A drive shaft in a robot's forearm must unplug from the hub of a reducer and find its way back in blind. This part sits on the shaft's end and receives the hub. The shaft is a steel tube with a ground end of 37.72 mm diameter, 16 mm long. Taking the tube's end face as datum, the hub's splined end stands 2 mm away and may shift 2 mm either way. Its spline is involute, module 0.8, 44 teeth, 36.8 mm over the tips and 18 mm long. Peak torque is 5.5 N m, at up to 5,000 rpm in a dry space. One per robot makes 150 a year.

The torque is small, so plugging in and sliding shape this piece. It is turned from S355, which can be welded to the tube. A 37.7 mm bore, 15 mm deep, takes the tube's ground end with 0.02 mm of press.

Beyond the tube's end an 18 mm length has the matching 44-tooth internal spline. It runs right through, so a broach can cut it in one pass before the tube is fitted.

The mouth is a funnel, 2.5 mm deep and opening to 38.5 mm. That is wider than the hub's 36.8 mm tips, so the hub centres itself.

With the hub drawn out by 2 mm, 11.5 mm of full teeth still engage. If only a quarter of them carry, the flanks see about 2 MPa. The outside is 43 mm, which leaves nearly 3 mm of wall over the spline.

CAD program (build123d, mm):

```python
"""A4 socket."""

import math
from collections import namedtuple
from build123d import *

Round = namedtuple("Round", "start outside inside cone", defaults=((), False))  # a turned piece: steps of (diameter, end) from start; cone: its far end leads a lip seal on
Spline = namedtuple("Spline", "module teeth")  # involute, 20 degrees, centred on its flanks
SEAL_CONE = (2, 3)
LEAD_IN = 0.5
DOWN = (Align.CENTER, Align.CENTER, Align.MAX)


def sin(angle):
    return math.sin(math.radians(angle))


def cos(angle):
    return math.cos(math.radians(angle))


def polar(radius, angle):
    return radius * cos(angle), radius * sin(angle)


A4_SPLINE = Spline(0.8, 44)
SPLINE_L = 18
FUNNEL = 2.5
A4_BORE = 37.7
A5_BORE = 25
A6_BORE = 15.5
SOCKET_L = 15
A4_SOCKET, A5_SOCKET, A6_SOCKET = [Round(-SOCKET_L, [(outside, SPLINE_L)], [(inside, 0), (0, SPLINE_L)]) for outside, inside in ((43, A4_BORE), (29, A5_BORE), (19, A6_BORE))]


def revolved(outline, at=Location(), mode=Mode.ADD):
    """Revolves an outline of (diameter, z) or (diameter, z, corner radius) about the z axis of at."""
    with BuildSketch(Plane(at * Plane.XZ.location)) as half:
        add(rounded([(d / 2, *rest) for d, *rest in outline]))
    revolve(half.sketch, Axis(at.position, Plane(at).z_dir), mode=mode)


def rounded(corners, radius=0):
    """A polygon of (x, y) or (x, y, corner radius)."""
    if sum(a[0] * b[1] - a[1] * b[0] for a, b in zip(corners, [*corners[1:], corners[0]])) < 0:
        corners = corners[::-1]
    with BuildSketch() as shape:
        Polygon(*[corner[:2] for corner in corners], align=None)
        for x, y, *own in corners:
            if size := own[0] if own else radius:
                fillet(shape.vertices().sort_by_distance((x, y))[0], size)
    return shape.sketch


def slab(sketch, height, at=Location(), mode=Mode.ADD, taper=0):
    extrude(at * sketch, height, dir=Plane(at).z_dir, taper=taper, mode=mode)


def contour(piece, inside=False):
    """The outside or the bore of a turned piece as (diameter, z), with a lead-in on each edge."""
    steps, sign = (piece.inside or [(0, piece.outside[-1][1])], -1) if inside else (piece.outside, 1)
    walls = [piece.outside[end][0] - (piece.inside[end][0] if piece.inside else 0) for end in (0, -1)]
    points, start = [], piece.start
    for k, (d, end) in enumerate(steps):
        rises = [sign * (d - steps[k - 1][0]) if k else walls[0] / 2, sign * (d - steps[k + 1][0]) if k + 1 < len(steps) else walls[1] / 2]
        first, last = [d > 0 and rise > 3 * LEAD_IN for rise in rises]
        edge = d - 2 * sign * LEAD_IN
        points += ([(edge, start), (d, start + LEAD_IN)] if first else [(d, start)]) + ([(d, end - LEAD_IN), (edge, end)] if last else [(d, end)])
        start = end
    if piece.cone and not inside:
        points[-2:] = [(d, end - SEAL_CONE[1]), (d - SEAL_CONE[0], end)]
    return points


def turn(piece):
    revolved(contour(piece) + contour(piece, True)[::-1])


def gap_edge(module, teeth, radius, backlash=0):
    """The angle from the middle of a tooth gap to its involute flank, 20 degrees; the backlash is in modules."""
    rolled = [math.tan(a) - a for a in (math.acos(min(module * teeth / 2 * cos(20) / radius, 1)), math.radians(20))]
    return math.degrees((math.pi / 2 + backlash) / teeth + rolled[0] - rolled[1])


def spline_hole(module, teeth):
    """The corners of a broached spline; each flank is two straight lines"""
    radii = [module * (teeth / 2 + height) for height in (-0.7, 0.2, 1.2)]
    return [polar(radius, 360 * (k + 0.5) / teeth + side * gap_edge(module, teeth, radius)) for k in range(teeth) for side in (-1, 1) for radius in radii[::side]]


def spline_pilot(spline):
    """The drilled hole that the broach follows."""
    return math.floor(2 * spline.module * (spline.teeth - 1.6)) / 2


piece = A4_SOCKET
spline = A4_SPLINE

with BuildPart() as socket:
    turn(piece)
    slab(rounded(spline_hole(*spline)), SPLINE_L, mode=Mode.SUBTRACT)
    with Locations((0, 0, SPLINE_L)):
        Cone(spline_pilot(spline) / 2, spline_pilot(spline) / 2 + FUNNEL, FUNNEL, align=DOWN, mode=Mode.SUBTRACT)

result = socket.part
```
